A robot's battery pack is strapped into a sheet-metal tray. Something has to lie between them, so that the pack neither rattles nor chafes when the robot crosses door sills.

Requirements:
- The pack is 300 × 165 × 110 mm, weighs 9.3 kg and has a flat bottom.
- The strap is bent to a fixed height, and holds the pack's bottom 4 mm above the tray's floor.
- The tray has lips along the pack's long sides, 166 mm apart inside, with a bend radius of 2 mm at their feet.
- Screw heads stand on the tray beyond the pack's ends, from 165 mm either side of the middle.
- The part stays in the tray when the pack is changed.
- 100 a year, indoors.

The strap fixes the gap at 4 mm, so the part has to be springy and thicker than that. Foam of 6 mm is squeezed by a third, which keeps the strap tight as the foam settles.

A full sheet isn't needed. A frame 15 mm wide follows the pack's edge and supports it all round. Its area is 300 × 161 − 270 × 131 = 12,930 mm², so the pack's 91 N press on it with 7 kPa, plus what the strap adds. The foam has to push back harder than 7 kPa when it is squeezed by a third, or the pack sinks away from the strap and rattles. Soft upholstery foam gives only about 4 kPa. The mat is therefore of closed-cell EPDM foam with 20 to 30 kPa at that squeeze, which presses the pack against the strap with about 170 to 300 N. If it loses half its push as it settles, it still bears the pack.

It is as long as the pack, which keeps it clear of the screw heads. It is 161 mm wide, 4 mm less than the pack, because the tray's floor is flat for only 162 mm between the bends.

The outline is cut by laser from sheet, which needs no tool, and the frame is glued to the tray.

The part in CadQuery (millimetres):

```python
"""Battery mat. ."""

import cadquery as cq

BATTERY = (300, 165, 110)
MAT_T = 6
MAT_W = 15

mat = (
    cq.Workplane("XY")
    .rect(BATTERY[0], BATTERY[1] - 4)
    .extrude(MAT_T)
    .edges("|Z")
    .fillet(5)
)
opening = (
    cq.Workplane("XY")
    .rect(BATTERY[0] - 2 * MAT_W, BATTERY[1] - 4 - 2 * MAT_W)
    .extrude(MAT_T)
    .edges("|Z")
    .fillet(5)
)

result = mat.cut(opening)
```
